This part carries a robot's overhanging arm along two rails; 200 a year, in oil mist. Positions are (x along travel, y rearward) in mm from the point on its top midway along it and midway between the rails. Four guide blocks, 44 wide, sit below at (±143, ±65), with M5 holes 36 × 32 apart and oil ports at (±113, ±65). The arm takes M8 screws from below at x = 67.5 ± 18, y = −92, −20, 80, and 8 mm dowels at (67.5, −55) and (67.5, 40). Its bracket bolts to the front edge, y = −112, at x = 67.5 ± 38, with M8 screws 12 below the top. A 112 × 120 drive plate, seated 14 deep, slides ±2 in y around a 52 mm pinion at (−35, 20); its four M6 screws stand 80 × 98 apart around the pinion. Also fit M12 switches at (−185, −35) and (−155, −35), an oil nozzle at (−105, −4), a distributor at (−152, 14) on two M4 screws 16 apart in x, and a chain arm on M6 screws at (−188, 65) and (−188, 90). Buffers meet x = ±200. The arm's moment is 1.4 kN m.

Almost everything here bolts to a face parallel to the rails, so one thick plate is better than a built-up frame. I mill it from 6061-T6, which keeps the moving mass down, at 400 × 212 × 24 mm, or 25.5 mm thick over the ledges beneath.

The moment acts across block rows 130 mm apart: 1,400 / 0.13 ≈ 10.8 kN a row. The two blocks of a row don't share it evenly: the arm stands 67.5 mm off the middle, and the plate twists more readily than the blocks yield. The nearer block takes up to (143 + 67.5) / 286 ≈ 74%, or 7.9 kN. That is about 2 kN on each of its four M5 screws. The screw heads are sunk 9 mm, which leaves 15 mm of metal beneath them.

The front pair of blocks bears on 1.5 mm ledges, so the plate squares itself to the rail. The drive's recess is 124 mm long in y, giving its plate 2 mm of slide each way to set the pinion's mesh. The 10 mm floor left under it takes the M6 screws. The arm's dowel holes go right through, so they can be reamed in line with the arm once it has been squared.

CAD program (FreeCAD, mm):

```python
"""Carriage."""

import math
import FreeCAD as App
import Part
from FreeCAD import Vector

YN = Vector(0, -1, 0)
ZP = Vector(0, 0, 1)
ZN = Vector(0, 0, -1)
BOTH = (-1, 1)
PITCH = {3: 0.5, 4: 0.7, 5: 0.8, 6: 1, 8: 1.25, 16: 2}
CLEAR = {3: 3.4, 4: 4.5, 5: 5.5, 6: 6.6, 8: 9, 16: 17.5}
SPOT = {5: 9.5, 6: 11, 8: 14.5}
LEAD = 0.5  # lead-in chamfer
LEDGE_W = 5
LEDGE_H = 1.5
BLOCK = {20: dict(h=30, gap=4.6, w=44, length=77.5, steel=50.5, along=36, across=32, deep=6), 15: dict(h=28, gap=4.3, w=34, length=61.4, steel=39.4, along=26, across=26, deep=5)}
X_RAIL_Y = 65
MODULE = 2
PINION_TEETH = 24
PINION_R = MODULE * PINION_TEETH / 2
RACK_SIDE = 20
RACK_Y = -14
RACK_BACK = 8
CARRIAGE_X, CARRIAGE_L, CARRIAGE_Y, CARRIAGE_T, X_BLOCK_X = -455, 400, (-112, 100), 24, 143
PINION_X, PINION_Y = -35, RACK_Y - RACK_BACK + RACK_SIDE - MODULE + PINION_R
MOUNT_L = 112
MOUNT_W = 120
MOUNT_RECESS = 14
MOUNT_SLOT = 2
MOUNT_SCREW = (40, 49)
X_SWITCHES = [(-185, -35), (-155, -35)]
NOZZLE_AT, X_MANIFOLD = (-105, RACK_Y - RACK_BACK + RACK_SIDE - MODULE), (-152, 14)  # the nozzle drips on the rack's pitch line
MANIFOLD_PITCH = 16
CHAIN_ARM_SCREWS = [(-188, 65), (-188, 90)]
ARM_X = -350
ARM_W = 75
ARM_BOLTS = [(s * 18, y) for y in (-92, -20, 80) for s in BOTH]
ARM_DOWELS = [(0, -55), (0, 40)]
FLANGE_SCREW = 38


def about(size, middle=0):
    return middle - size / 2, middle + size / 2


def on(level, points):
    """Points of a pattern on the horizontal plane at that level."""
    return [Vector(x, y, level) for x, y in points]


def slab(x, y, z, r=0):
    """A box between limits, with its upright edges rounded if r is given."""
    box = Part.makeBox(x[1] - x[0], y[1] - y[0], z[1] - z[0], Vector(x[0], y[0], z[0]))
    if r:
        box = box.makeFillet(r, [e for e in box.Edges if e.BoundBox.ZLength > 1])
    return box


def bore(points, way, steps):
    """Holes of one half section, (diameter, depth), that go in from faces looking toward way."""
    section = [Vector(0, 0, 0)] + [Vector(d / 2, 0, -z) for d, z in steps]
    if steps[-1][0]:
        section.append(Vector(0, 0, -steps[-1][1]))
    tool = Part.Face(Part.makePolygon(section + section[:1])).revolve(Vector(0, 0, 0), ZP, 360)
    turn = App.Rotation(ZP, way)
    return [tool.transformed(App.Placement(p, turn).toMatrix()) for p in points]


def drill(points, way, d, depth):
    return bore(points, way, [(d, 0), (d, depth)])


def ream(points, way, d, depth):
    return bore(points, way, [(d + 2 * LEAD, 0), (d, LEAD), (d, depth)])


def tap(points, way, m, depth):
    """A blind tapped hole, drilled two pitches deeper."""
    core, deep = round(m - PITCH[m], 1), depth + 2 * PITCH[m]
    return bore(points, way, [(m, 0), (m, depth), (core, depth), (core, deep), (0, deep + 0.3 * core)])


def counterbore(points, way, m, sunk, depth):
    return bore(points, way, [(SPOT[m], 0), (SPOT[m], sunk), (CLEAR[m], sunk), (CLEAR[m], depth)])


def block_holes(size, along, across):
    return [(along + s * BLOCK[size]["along"] / 2, across + t * BLOCK[size]["across"] / 2) for s in BOTH for t in BOTH]


def oil_port(size):
    """How far a block's oil port lies from its middle."""
    return (BLOCK[size]["steel"] + BLOCK[size]["length"]) / 4 - size / 10


X_OIL_PORTS = [(s * (X_BLOCK_X - oil_port(20)), t * X_RAIL_Y) for s in BOTH for t in BOTH]
X_MANIFOLD_SCREWS = [(X_MANIFOLD[0] + s * MANIFOLD_PITCH / 2, X_MANIFOLD[1]) for s in BOTH]
X_BLOCK_SCREWS = [p for s in BOTH for t in BOTH for p in block_holes(20, s * X_BLOCK_X, t * X_RAIL_Y)]
MOUNT_SCREWS = [(s * MOUNT_SCREW[0], t * MOUNT_SCREW[1]) for s in BOTH for t in BOTH]
ARM_ON_CARRIAGE = ARM_X - ARM_W / 2 - CARRIAGE_X

plate = slab(about(CARRIAGE_L), CARRIAGE_Y, (-CARRIAGE_T, 0), 3)
edge = -X_RAIL_Y - BLOCK[20]["w"] / 2
ledges = [slab(about(BLOCK[20]["steel"], s * X_BLOCK_X), (edge - LEDGE_W, edge), (-CARRIAGE_T - LEDGE_H, -CARRIAGE_T)) for s in BOTH]
plate = plate.multiFuse(ledges).removeSplitter()
plate = plate.cut(slab(about(MOUNT_L + 0.4, PINION_X), about(MOUNT_W + 2 * MOUNT_SLOT, PINION_Y), (-MOUNT_RECESS, 0), 8))

holes = drill([Vector(PINION_X, PINION_Y, 0)], ZP, 2 * PINION_R + 12, CARRIAGE_T)
holes += drill([Vector(PINION_X + x, PINION_Y + y, 0) for x, y in MOUNT_SCREWS], ZP, 6, CARRIAGE_T)
holes += counterbore(on(0, X_BLOCK_SCREWS), ZP, 5, 9, CARRIAGE_T)
holes += counterbore([Vector(ARM_ON_CARRIAGE + x, y, -CARRIAGE_T) for x, y in ARM_BOLTS], ZN, 8, 9, CARRIAGE_T)
holes += ream([Vector(ARM_ON_CARRIAGE + x, y, 0) for x, y in ARM_DOWELS], ZP, 8, CARRIAGE_T)
holes += tap([Vector(ARM_ON_CARRIAGE + s * FLANGE_SCREW, CARRIAGE_Y[0], -CARRIAGE_T / 2) for s in BOTH], YN, 8, 16)
holes += tap(on(0, CHAIN_ARM_SCREWS), ZP, 6, 14)
holes += drill(on(0, X_SWITCHES), ZP, 12, CARRIAGE_T)
holes += drill(on(0, X_OIL_PORTS + [NOZZLE_AT]), ZP, 5, CARRIAGE_T)
holes += tap(on(0, X_MANIFOLD_SCREWS), ZP, 4, 8)

result = plate.cut(holes)
Part.show(result)
```
